- Closes the gear end of a rotary indexer's worm tube, backs the worm bearing, carries the shaft seal and centres the spur-gear case.
- Datum: the tube's end face, on the worm's axis, positive toward the gears.
- Tube: M42 × 1.5 thread from 0 to −11.85 mm, then a 40 mm bore to the bearing cup's back at −14.85. The cage needs 34 mm diameter free for 2 mm.
- The tube turns 15° each way in the body, whose face is at −0.1.
- O-ring, 54 × 2.5 mm, round the tube in a bed 59 mm across, floor at −2, centred 1.5 mm off the worm.
- Seal 17 × 30 × 7 mm; the shaft's track ends at −0.1.
- Gear case: 70 mm bore from +1.5.
- Worm gear: 30 mm hub from +1.9; its M4 set screw, centred at +7.4, must stay reachable.
- Thrust: 206 N m / 0.060 m = 3.4 kN. Oil inside, grease outside.
- 400 a year.

The gear case takes its position from this part, so the spur gears mesh properly only if the pilot runs true to the tube's bore. Nose, thread and pilot are therefore turned in one chucking, from C45.

- **Nose:** 39.98 mm in the 40 mm bore. It backs the cup at about 3,400 N / 253 mm² = 13 MPa, and is relieved 34 × 2 mm for the cage.
- **Flange:** it tightens on the tube's end, which stands 0.1 mm proud of the body, so tube and holder can turn together. Its back squeezes the O-ring from 2.5 to 2 mm.
- **Pilot:** 69.98 mm in the case's 70 mm bore. It ends at +5.4 mm, just where the gear's set screw begins.
- **Seal seat:** 30 mm bore against a shoulder, with a taper that leads the seal in. The 32 mm mouth clears the gear's hub by 1 mm all round.
- **Spanner holes:** two, 4 mm across and 3.5 mm deep. They stop 1.9 mm short of the flange's back, because a through hole would open a way for oil inside the O-ring.

CAD program (OpenSCAD, mm):

```openscad
// Seal holder, on the worm's axis, with z toward the gears.
// The tube's end face, the brief's datum, is at z = TUBE_END = 92.1.

$fn = 192;

eps = 0.01;

FIT = 0.02;

BODY_RIGHT = 92;
TUBE_END = BODY_RIGHT + 0.1;
WORM_BEARING = [17, 40, 13.25];
RIGHT_SHOULDER = 64;
ABUTMENT_R = 17;  // DIN 5418: the shoulder behind each cup
CAGE_ROOM = 2;    // and the room inside it for the cage
WORM_SEAL = [17, 30, 7];
WORM_SEAL_AT = 85;
HOLDER_END = 97.5;
RIGHT_CUP = RIGHT_SHOULDER + WORM_BEARING[2];
CUP_R = WORM_BEARING[1] / 2;
NUT_THREAD = [42, 1.5];
GEAR_AT = 94;
GEAR_HUB_R = 15;
GEAR_ROOM_R = 35;
HOLDER_THREAD_AT = RIGHT_CUP + 4.5;
HOLDER_BORE_R = 14;
PILOT_R = GEAR_ROOM_R - FIT / 2;

// Corners as [radius, z]; a third number breaks the corner by so much.
SEAL_HOLDER = [
    [ABUTMENT_R, RIGHT_CUP, 0.3],
    [CUP_R - FIT / 2, RIGHT_CUP, 0.5],
    [CUP_R - FIT / 2, HOLDER_THREAD_AT],
    [NUT_THREAD[0] / 2, HOLDER_THREAD_AT + 1],
    [NUT_THREAD[0] / 2, TUBE_END],
    [PILOT_R, TUBE_END, 0.3],
    [PILOT_R, HOLDER_END, 0.5],
    [GEAR_HUB_R + 1, HOLDER_END, 0.5],
    [GEAR_HUB_R + 1, GEAR_AT - 1],
    [WORM_SEAL[1] / 2, WORM_SEAL_AT + WORM_SEAL[2]],
    [WORM_SEAL[1] / 2, WORM_SEAL_AT],
    [HOLDER_BORE_R, WORM_SEAL_AT],
    [HOLDER_BORE_R, RIGHT_CUP + CAGE_ROOM],
    [ABUTMENT_R, RIGHT_CUP + CAGE_ROOM]
];

// Thread runout groove
GROOVE_DEPTH = 1.1;
GROOVE_WIDTH = 3;

// Blind pin holes with a flat floor
PIN_CIRCLE = 48;
PIN_COUNT = 2;
PIN_D = 4;
PIN_DEPTH = 3.5;

function xy(p) = [p[0], p[1]];
function toward(a, b, length) = a + (b - a) / norm(b - a) * length;

// The corners of a profile, with the marked ones broken.
function chamfered(profile) = let (n = len(profile)) [
    for (k = [0 : n - 1])
        let (p = profile[k])
        each len(p) == 3
            ? [for (q = [profile[(k + n - 1) % n], profile[(k + 1) % n]])
                toward(xy(p), xy(q), p[2])]
            : [p]
];

module half_section() {
    difference() {
        polygon(chamfered(SEAL_HOLDER));
        translate([NUT_THREAD[0] / 2 - GROOVE_DEPTH, TUBE_END - GROOVE_WIDTH])
            square([GROOVE_DEPTH + eps, GROOVE_WIDTH]);
    }
}

module holder_pins() {
    for (k = [0 : PIN_COUNT - 1])
        rotate([0, 0, 360 * k / PIN_COUNT])
            translate([PIN_CIRCLE / 2, 0, HOLDER_END - PIN_DEPTH])
                cylinder(d = PIN_D, h = PIN_DEPTH + eps);
}

difference() {
    rotate_extrude() half_section();
    holder_pins();
}
```
